In a small screw drive, two ball bearings sit in an aluminium housing. This piece holds their outer rings against a shoulder. Lengths run from the exposed face of the outer ring, toward the motor.

- Outer ring: 16 mm outside, flat face from 13 to 15.4 mm diameter. It stands 0.5 mm out of its seat.
- Housing: 17 mm bore, then an M18 x 1 internal thread from 1.5 to 8 mm.
- A locknut turns with the screw inside, 9.2 mm across its corners, up to 8.2 mm.
- A rotating coupling, 19 mm in diameter, begins at 9.5 mm.
- Thrust: 680 N at a motor stall, in either direction.
- It is fitted from the motor end, before the screw, and must come out again for a bearing change.
- Quantity: 300 a year.

A threaded ring suits the M18 x 1 bore and can be undone for service. It is turned from 303 stainless, because a steel thread in aluminium seizes less readily than aluminium in aluminium. Nose, bore and thread are cut in one chucking, so the face presses squarely on the bearing.

The nose is 15.8 mm in diameter, small enough to pass through the 17 mm bore and reach the ring. The 13 mm bore matches the inner edge of the ring's face and clears the turning locknut by nearly 2 mm all round. At 680 N the contact carries 14 MPa.

The ring is 7.5 mm long. Its thread starts 3 mm from the face, which gives 4.5 mm of engagement, and its end stays 2 mm short of the coupling. Two crossed slots, 3 mm wide and 1.5 deep, take a spanner from the motor end.

The part in build123d (millimetres):

```python
"""Bearing retainer."""

from build123d import *

LEAD_IN = 0.3
RETAINER_THREAD = 18
RETAINER_LENGTH, RETAINER_NOSE, RETAINER_NOSE_D, RETAINER_BORE = 7.5, 3, 15.8, 13
RETAINER_SLOT, RETAINER_SLOT_DEPTH = 3, 1.5


def turned(outline):
    """A solid about Z from its (radius, z) outline."""
    with BuildPart() as solid:
        with BuildSketch(Plane.XZ):
            Polygon(*outline, align=None)
        revolve(axis=Axis.Z)
    return solid.part


RETAINER_OUTLINE = [
    (RETAINER_BORE / 2, 0), (RETAINER_NOSE_D / 2 - LEAD_IN, 0), (RETAINER_NOSE_D / 2, LEAD_IN), (RETAINER_NOSE_D / 2, RETAINER_NOSE - (RETAINER_THREAD - RETAINER_NOSE_D) / 2),
    (RETAINER_THREAD / 2, RETAINER_NOSE), (RETAINER_THREAD / 2, RETAINER_LENGTH), (RETAINER_BORE / 2, RETAINER_LENGTH),
]

with BuildPart() as retainer:
    add(turned(RETAINER_OUTLINE))
    with BuildSketch(Plane.XY.offset(RETAINER_LENGTH)):
        for angle in (0, 90):
            Rectangle(2 * RETAINER_THREAD, RETAINER_SLOT, rotation=angle)
    extrude(amount=-RETAINER_SLOT_DEPTH, mode=Mode.SUBTRACT)

result = retainer.part
```
